- A raised rim round the hatch of a washing robot's deck keeps standing water out and gives the lid's seal an edge to close on. 300 robots a year.
- Datum: middle of the deck, on its top face; y aft.
- Hatch: x ±170, y -316 to 260. A latch tongue hooks under the deck's rear edge, which must stand at least 10 inside the rim.
- Lid: underside at z 28, skirt's inner faces at x ±185, y -332 and 288. It carries a foam strip 8 thick and 14 wide, to be squeezed by about 30%.
- On each side a telescopic lid stay needs 9 mm between rim and skirt. It pivots on an M5 stud at y -264 and pulls with up to 390 N.
- The deck is part of a welded aluminium body.

A closed ring is hard to fold from one strip on a press brake, so each half is a laser-cut strip of 5052-H32 with two bends, and the halves meet at x 0, front and rear.

The height follows from the seal. A rim 22.5 high leaves 28 - 22.5 = 5.5 mm under the lid, which squeezes the 8 mm foam by 31%.

The outer faces stand at x ±176, which leaves the stay its 9 mm. At the rear the inner face is at y 271, so the deck's edge stands 11 inside it for the latch. The strip is 3 mm thick, enough to weld to the deck and to hold a clinched stud. Its corners have an inside radius of 6, so the foam meets no sharp corner.

The stud's 5 mm hole lies at mid-height. Turned over, the same piece therefore serves as the other half, and the shop cuts one part instead of two.

The part in FreeCAD (millimetres):

```python
"""One half of the coaming. x and y run from the deck's middle; z = 0 is the rim's mid-height, 11.25 above the deck's top face."""

import FreeCAD as App
import Part
from FreeCAD import Vector

WALL = 3
COAMING_X, COAMING_Y, COAMING_H, COAMING_R = 176, (-322, 274), 22.5, 6
STUD_D = 5
LID_STAY_Y = (-264, -44)


def rounded_block(x, front, rear, r):
    """A block from x = 0 to x, as high as the coaming, with its two upright edges at x rounded."""
    block = Part.makeBox(x, rear - front, COAMING_H, Vector(0, front, -COAMING_H / 2))
    corners = [e for e in block.Edges if abs(e.CenterOfMass.x - x) < 1e-6 and abs(e.CenterOfMass.z) < 1e-6]
    return block.makeFillet(r, corners)


front, rear = COAMING_Y
outside = rounded_block(COAMING_X, front, rear, COAMING_R + WALL)
inside = rounded_block(COAMING_X - WALL, front + WALL, rear - WALL, COAMING_R)
coaming = outside.cut(inside)

stud_hole = Part.makeCylinder(STUD_D / 2, WALL, Vector(COAMING_X - WALL, LID_STAY_Y[0], 0), Vector(1, 0, 0))
coaming = coaming.cut(stud_hole)

result = coaming
Part.show(result)
```
